An operator's screen and keyboard ride on a jointed arm. This is the casing at the arm's middle joint, which joins the upright pivot to the outer arm. Ten a year, indoors, visible, wiped with alcohol.

Datum: the pivot's axis and the outer arm's centre line, which cross at right angles.
- Pivot: steel tube, 50.09 mm outside and 41.2 inside. It ends 18 mm below the arm's line; its top 38 mm are yours to hold. It must turn with your part.
- Below: an acetal washer, 84 mm across, its top 56 mm under the arm's line. Away from it, stay above −62 mm.
- Arm: aluminium box tube 50.8 wide × 69.85 high, corner radius 8. It begins 55 mm from the pivot, with an M8 thread in its underside at 68 mm.
- A cable bundle of 10 mm passes from pivot to arm.
- A stock plug for a 50 mm hole closes the top.

Load at the pivot: 170 N m and 250 N down.

The moment has to pass from a rectangular tube into a round one, so I mill both seats in one block of 6061-T6. Ten a year would not repay a casting pattern.

The round body is 88 mm across, from −56 to +53 mm, with a through bore of 50 mm. The pivot is 0.09 mm larger and is pressed in. On the 38 mm seat the moment makes at most 6M/dL² = 6 × 170,000 / (50 × 38²) = 14 MPa; I estimate the press fit at about 30 MPa, so the joint should not open. The plug closes the same bore on top.

The socket is 64 × 84 mm outside and holds the arm over 65 mm. It is 0.3 mm larger than the tube, and a screw through its floor draws the tube down, which takes out the play. Its underside, at −42 mm, clears the arm below. A 34 mm cross hole leads the cable through, just above the pivot's end.

CAD program (FreeCAD, mm):

```python
"""Elbow."""

import math

import FreeCAD as App
import Part
from FreeCAD import Vector

LOWER_ARM_Z = 1146
UPPER_ARM_Z = 1250
ARM_W = 50.8
ARM_TALL = 69.85
ARM_R = 8
KNUCKLE_D = 88
KNUCKLE_Z1 = 46
SOCKET_X0 = 55
SOCKET_X1 = 120
SOCKET_SCREW_X = 68
SOCKET_W, SOCKET_H, SOCKET_PLAY, NECK_X, CABLE_WAY, MILL_R = 64, 84, 0.3, 50, 34, 10
PIVOT_D = 50
WASHER_T = 2
ELBOW_TOP = 53


def disc(d, z0, z1, x=0):
    return Part.makeCylinder(d / 2, z1 - z0, Vector(x, 0, z0))


def slab(w, h, x0, x1, radius, z=0):
    """A bar along x with its long edges rounded."""
    bar = Part.makeBox(x1 - x0, w, h, Vector(x0, -w / 2, z - h / 2))
    return bar.makeFillet(radius, [e for e in bar.Edges if e.BoundBox.XLength > 1])


def keyhole_arm(d, width, reach, z0, z1):
    """The arm along x of a round boss, blended by the cutter's radius."""
    r = d / 2
    cy = width / 2 + MILL_R
    cx = math.sqrt((r + MILL_R) ** 2 - cy ** 2)
    centre = Vector(cx, cy, z0)
    on_boss = Vector(cx * r / (r + MILL_R), cy * r / (r + MILL_R), z0)
    on_arm = Vector(cx, width / 2, z0)
    middle = centre + ((on_boss - centre) + (on_arm - centre)).normalize() * MILL_R

    def across(p):
        return Vector(p.x, -p.y, p.z)

    axis = Vector(0, 0, z0)
    corner = Vector(reach, width / 2, z0)
    outline = Part.Wire([
        Part.LineSegment(axis, on_boss).toShape(),
        Part.Arc(on_boss, middle, on_arm).toShape(),
        Part.LineSegment(on_arm, corner).toShape(),
        Part.LineSegment(corner, across(corner)).toShape(),
        Part.LineSegment(across(corner), across(on_arm)).toShape(),
        Part.Arc(across(on_arm), across(middle), across(on_boss)).toShape(),
        Part.LineSegment(across(on_boss), axis).toShape(),
    ])
    return Part.Face(outline).extrude(Vector(0, 0, z1 - z0))


def arm_socket(casing):
    """The rectangular socket on a joint's casing that takes an arm's tube."""
    neck = keyhole_arm(KNUCKLE_D, SOCKET_W, NECK_X, -SOCKET_H / 2, SOCKET_H / 2)
    socket = slab(SOCKET_W, SOCKET_H, NECK_X, SOCKET_X1, ARM_R)
    body = casing.fuse(neck).fuse(socket).removeSplitter()
    body = body.cut(slab(ARM_W + SOCKET_PLAY, ARM_TALL + SOCKET_PLAY, SOCKET_X0, SOCKET_X1, ARM_R, SOCKET_PLAY / 2))  # the screw draws the tube onto the socket's floor
    body = body.cut(Part.makeCylinder(CABLE_WAY / 2, SOCKET_X0, Vector(0, 0, 0), Vector(1, 0, 0)))
    return body.cut(disc(9, -SOCKET_H / 2, -30, SOCKET_SCREW_X))


low = LOWER_ARM_Z + KNUCKLE_Z1 + WASHER_T - UPPER_ARM_Z
part = disc(KNUCKLE_D, low, ELBOW_TOP)
part = part.makeChamfer(2, [e for e in part.Edges if isinstance(e.Curve, Part.Circle)])
part = arm_socket(part)
part = part.cut(disc(PIVOT_D, low, ELBOW_TOP))

result = part
Part.show(result)
```
